Each drive wheel of a 65 kg indoor robot trails on an arm, sprung by an upright strut. Design that arm, one shape for both sides; 6,000 a year.

Datum is the pivot axis, in the arm's middle plane.

- Pivot: an 8 mm pin between fork jaws 44 mm apart, on flanged bushes 8 x 10 x 7.5 with 1 mm flanges. Above the jaws the fork is 43 mm wide inside.
- Strut: its lower eye, 28.7 mm wide with an 8 mm bore, is 67 behind and 8 above. Its body is 26 mm thick.
- Motor axle: 112 behind, 38 above; 20 mm in diameter, with horizontal flats 18 apart. A separate clamp presses it up with four M5 screws at 22 x 30 mm (across x along).

The arm swings 4.5 degrees up and 4 down. The tyre runs 58 mm to one side and bears 131 N, in shocks 700 N. An M6 socket screw above the arm, 32 behind the pivot, must be reachable from below. The floor is wet.

With the wheel 58 mm off to one side, a 700 N shock twists the arm with 41 N m. Two walls, joined at both ends, resist that and leave room for the strut between them. At 6,000 a year this is a die casting in A380, left uncoated.

The walls are 41 mm over all and 29 apart at the bottom, thinning upward with draft. They end in a saddle over the axle. Its slot is milled to 20.1 mm, and the four M5 threads beside the slot go right through the saddle.

At the pivot the hub is cast oversize and milled to 41.6 mm. With two bush flanges that leaves 0.4 mm of play in the jaws. The twist and the pivot's own load put about 1.4 kN on a bush, or 23 MPa.

Between strut and pivot a 5 mm web ties the walls underneath, with a 12 mm hole for the key to the fork's screw. Wall stress in the shock is an estimated 55 MPa, still to be tested.

The model, in build123d:

```python
"""Swing arm. Two walls from the pivot to a saddle on the motor's axle; the strut stands between them.

x is across from the arm's middle plane, y forward and z up from the floor; the pivot axis lies at y = 120, z = 48.
"""

import math
from collections import namedtuple
from build123d import *

DRAFT = 1
CAST_DRAFT = 1.3
TYRE_D = 172
AXLE_Y = 8
AXLE_Z = TYRE_D / 2
ARM_W = 41
ARM_GAP = 29
ARM_FLOOR = 38
ARM_TOP = 117
ARM_DRAFT = 0.8
ARM_WEB = 5
PIVOT_Y = 120
PIVOT_Z = 48
HUB_W = 41.6
HUB_R = 9.5
EAR_GAP = 26
ARM_STOCK = 0.8
FORK_SCREWS = (88, 130)
STUB_D = 20
STUB_FLATS = 18
CLAMP_W = 44
CLAMP_GAP = 1
CLAMP_SCREWS = (22, 30)
SADDLE_H = 15
PIN_D = 8
BUSH_D = 10
STRUT_Y = 53
STRUT_Z = 56
X = Vector(1, 0, 0)
Z = Vector(0, 0, 1)
SIDES = (1, -1)


def tan(degrees):
    return math.tan(math.radians(degrees))


def level(z):
    return Plane.XY.offset(z)


def along(x):
    """A plane seen from the side: its points are (y, z)."""
    return Plane.YZ.offset(x)


def both(half):
    """An outline from its right half."""
    return [*half, *((-p[0], *p[1:]) for p in reversed(half) if p[0])]


def corners(points):
    """For each corner (x, y, radius): its place, radius, and the ways to its neighbours."""
    at = [Vector(p[0], p[1]) for p in points]
    return [(b, p[2] if len(p) > 2 else 0, (a - b).normalized(), (c - b).normalized()) for p, a, b, c in zip(points, at[-1:] + at[:-1], at, at[1:] + at[:1])]


def inset(points, d):
    """The outline moved inward by d."""
    turn = math.copysign(1, sum(a[0] * b[1] - a[1] * b[0] for a, b in zip(points, [*points[1:], points[0]])))
    moved = []
    for b, r, u, v in corners(points):
        sine = turn * v.cross(u).Z
        at = b + (u + v) * (d / sine)
        moved.append((at.X, at.Y, r and max(r - math.copysign(1, sine) * d, 0.4)))
    return moved


def ring(points, plane=Plane.XY):
    """A closed wire through corners (x, y) or (x, y, radius)."""
    arcs = []
    for b, r, u, v in corners(points):
        half = math.radians(u.get_angle(v)) / 2
        arcs.append((b + u * (r / math.tan(half)), b + (u + v).normalized() * (r / math.sin(half) - r), b + v * (r / math.tan(half))) if r else (b, b, b))
    edges = []
    for arc, following in zip(arcs, arcs[1:] + arcs[:1]):
        a, m, b, c = (plane.from_local_coords(p) for p in (*arc, following[0]))
        edges += [Edge.make_three_point_arc(a, m, b)] if (a - b).length > 1e-6 else []
        edges.append(Edge.make_line(b, c))
    return Wire(edges)


def prism(points, plane, height):
    return Solid.extrude(Face(ring(points, plane)), plane.z_dir * height)


def drafted(points, plane, height, angle=DRAFT):
    """A prism that narrows away from its plane."""
    return Solid.make_loft([ring(points, plane), ring(inset(points, abs(height) * tan(angle)), plane.offset(height))], True)


def oblong(w, h, r=0, x=0, y=0):
    return [(x + a * w / 2, y + b * h / 2, r) for a, b in ((1, -1), (1, 1), (-1, 1), (-1, -1))]


def between(x0, x1, y0, y1, r=0):
    return oblong(x1 - x0, y1 - y0, r, (x0 + x1) / 2, (y0 + y1) / 2)


def block(x0, x1, y0, y1, z0, z1):
    return Solid.make_box(abs(x1 - x0), abs(y1 - y0), abs(z1 - z0), Plane((min(x0, x1), min(y0, y1), min(z0, z1))))


def peg(at, way, d, height, angle=0):
    """A cylinder, or a cone that narrows by angle a side."""
    plane = Plane(at, z_dir=way)
    return Solid.make_cone(d / 2, d / 2 - height * tan(angle), height, plane) if angle else Solid.make_cylinder(d / 2, height, plane)


def common(first, *others):
    for other in others:
        first = Compound(list((first & other).solids()))
    return first


Bore = namedtuple("Bore", "at way d depth kind sink", defaults=("drill", 0))  # kind: drill, ream or tap; sink: a countersink's diameter


def reamed(at, way, d, depth):
    """A reamed through hole with a lead-in at each end."""
    return [Bore(at, way, d, depth, "ream", d + 0.8), Bore(Vector(at) + way * depth, -way, d - 1, 1, "drill", d + 0.8)]


def bores(table):
    cutters = []
    for at, way, d, depth, _, sink in table:
        cutters.append(peg(Vector(at) - way, way, d, depth + 1))
        if sink:
            cutters.append(peg(Vector(at) - way * 0.5, way, sink + 1, (sink - d) / 2 + 1, 45))
    return cutters


def grid(x, y, wide, long):
    return [(x + a * wide / 2, y + b * long / 2) for a in SIDES for b in SIDES]


SADDLE_Z, SADDLE_TOP, SADDLE_Y = AXLE_Z + CLAMP_GAP / 2, AXLE_Z + SADDLE_H, (AXLE_Y - CLAMP_W / 2, AXLE_Y + CLAMP_W / 2 + 1)
STEP_LEAN, SLOT_W = 5, STUB_D + 0.1  # the wall ahead of the saddle leans, so that the die's halves shut there; the axle's slot
ARM_HEEL = SADDLE_Y[1] + (SADDLE_Z - ARM_FLOOR) * tan(STEP_LEAN)
ARM_UNDERSIDE = [(SADDLE_Y[0], SADDLE_Z), (SADDLE_Y[1], SADDLE_Z), (ARM_HEEL, ARM_FLOOR), (PIVOT_Y + 11, ARM_FLOOR)]  # as (y, z); the die parts along it
ARM_BACK = [(PIVOT_Y + 10.5, PIVOT_Z + 11, 9), (STRUT_Y - 3, 96, 30), (AXLE_Y + 16, ARM_TOP, 8), (SADDLE_Y[0] + 0.5, ARM_TOP, 3)]
STRUT_BAY, KEY_BAY, KEY_HOLE = (ARM_HEEL + ARM_WEB, STRUT_Y + 16), (STRUT_Y + 22, PIVOT_Y - 13), 12  # a key reaches the fork's rear screw through the second
CLAMP_SEATS = grid(0, 0, *CLAMP_SCREWS)
ARM_HOLES = [
    *reamed((HUB_W / 2, PIVOT_Y, PIVOT_Z), -X, BUSH_D, HUB_W),
    *reamed((ARM_W / 2, STRUT_Y, STRUT_Z), -X, PIN_D, ARM_W),
    *(Bore((x, AXLE_Y + y, SADDLE_TOP), -Z, 5, SADDLE_TOP - SADDLE_Z, "tap") for x, y in CLAMP_SEATS),
]


def axle_slot(stock=0):
    """As milled, or as cast with stock and draft."""
    top = AXLE_Z + STUB_FLATS / 2 - stock
    return drafted(oblong(200, SLOT_W - 2 * stock, 0, 0, AXLE_Y), level(SADDLE_Z - 1), top - SADDLE_Z + 1, 3 if stock else 0)


def saddle_notch():
    """It cores the saddle out from below, between its screws."""
    return drafted(between(-6, 6, SADDLE_Y[0] - 5, SADDLE_Y[1] - 0.2, 2), level(SADDLE_Z - 1), STUB_FLATS / 2 + 1, 3)


machined = True

high = ARM_TOP - ARM_FLOOR + 1
side_view = lambda outline, wide: common(prism(outline, along(-wide), 2 * wide), drafted(oblong(wide, 400), level(ARM_FLOOR), high, ARM_DRAFT))
bay = lambda wide, y0, y1: between(-wide / 2, wide / 2, y0, y1, 2)
hub = [(PIVOT_Y + y, z, r) for y, z, r in both([(HUB_R, ARM_FLOOR, 0), (HUB_R - 0.5, PIVOT_Z + HUB_R, 8)])]
with BuildPart() as arm:
    add([side_view(ARM_UNDERSIDE + ARM_BACK, ARM_W), side_view(hub, HUB_W + 2 * ARM_STOCK)])
    (y0, y1), flare = STRUT_BAY, high * tan(CAST_DRAFT)
    strut_bay = Solid.make_loft([ring(bay(ARM_GAP, y0, y1), level(ARM_FLOOR)), ring(bay(ARM_GAP + 2 * flare, y0 - high * tan(STEP_LEAN), y1 + flare), level(ARM_FLOOR + high))], True)
    key_bay = drafted(bay(ARM_GAP, *KEY_BAY), level(ARM_FLOOR + ARM_WEB), high, -CAST_DRAFT)
    ears = drafted(bay(EAR_GAP, KEY_BAY[1] + 6, PIVOT_Y + 20), level(ARM_FLOOR), high, -CAST_DRAFT)
    saddle = prism([(-20, ARM_FLOOR), (-20, SADDLE_TOP), (SADDLE_Y[1] - 4.5, SADDLE_TOP, 2), (STRUT_BAY[0] - 3, SADDLE_Z + 2), (STRUT_BAY[0] - 3, ARM_FLOOR)], along(-ARM_W), 2 * ARM_W)
    pockets = [drafted(between(*sorted((s * 3.5, s * ARM_GAP / 2)), SADDLE_Y[0] + 4, STRUT_Y, 2), level(SADDLE_Z), high, -2) - saddle for s in SIDES]  # they leave three ribs over the axle
    add([strut_bay, key_bay, ears, *pockets, peg((0, FORK_SCREWS[0], ARM_FLOOR), Z, KEY_HOLE, ARM_WEB + 1, -3), axle_slot(ARM_STOCK), saddle_notch()], mode=Mode.SUBTRACT)
    if machined:
        add([axle_slot(), *(block(s * HUB_W / 2, s * ARM_W, PIVOT_Y - 20, PIVOT_Y + 20, 0, ARM_TOP) for s in SIDES), *bores(ARM_HOLES)], mode=Mode.SUBTRACT)
    else:
        add([peg((x, AXLE_Y + y, SADDLE_TOP), -Z, 3.8, 11, 2) for x, y in CLAMP_SEATS], mode=Mode.SUBTRACT)

result = arm.part
```
